Operators jog and restart a factory vehicle from a small switch panel in its side. This plate carries the switches.

- It lies in a 187 x 83 mm opening of the 2 mm outer skin, on a frame flush with the skin's back. The frame has a 170 x 72 mm opening with corners of 20 mm radius, which leave metal for M4 threads at ±85 and ±33 mm from the middle.
- Three push buttons and a key switch, each for a 22.3 mm hole. The buttons have 29.5 mm bezels and contact blocks 28 x 30 mm behind; the key has a legend plate 40 x 44 mm.
- Two selectors for 16.2 mm holes, with 22 mm bezels and blocks 22 x 24 mm.
- Gloved hands; no neighbour pressed by mistake.
- The plate itself must not stand out of the skin.
- 300 a year, with switches fitted before the plate goes in.

The plate must sit inside a 2 mm skin, so it is 1.5 mm aluminium, laser cut and anodised, 0.5 mm below the outer face. At 184 x 80 mm with 7 mm corners it has 1.5 mm of gap all round.

The three buttons stand in the lower row on a 40 mm pitch, which leaves 10.5 mm between bezels for a gloved finger. The selectors sit in the row above, over the gaps between the buttons, and about 14 mm from the nearest bezels. Their contact blocks clear those of the buttons by 7 mm in height. The key stands alone at the right, at mid-height, where its legend plate fits.

Four 4.5 mm holes match the frame's threads. With those screws out, the plate lifts off with all its switches.

CAD program (build123d, mm):

```python
"""Button plate."""

from build123d import *

PANEL = (184, 80, 1.5)
PANEL_SCREWS = (170, 66)
BUTTONS, SELECTORS, KEY_AT = [(-62, -14), (-22, -14), (18, -14)], [(-42, 20), (-2, 20)], (60, 0)
CLEAR = {3: 3.4, 4: 4.5, 5: 5.5, 6: 6.6, 8: 9, 10: 11, 12: 13.5}
SIDES = (-1, 1)  # left and right, or lower and upper


def corners(length, width):
    """The corners of a rectangle about the origin; two points if it has no width."""
    return sorted({(a * length / 2, b * width / 2) for a in SIDES for b in SIDES})


with BuildPart() as plate:
    with BuildSketch():
        RectangleRounded(*PANEL[:2], 7)
    extrude(amount=PANEL[2])
    with Locations(*BUTTONS, KEY_AT):
        Hole(22.3 / 2)
    with Locations(*SELECTORS):
        Hole(16.2 / 2)
    with Locations(*corners(*PANEL_SCREWS)):
        Hole(CLEAR[4] / 2)

result = plate.part
```
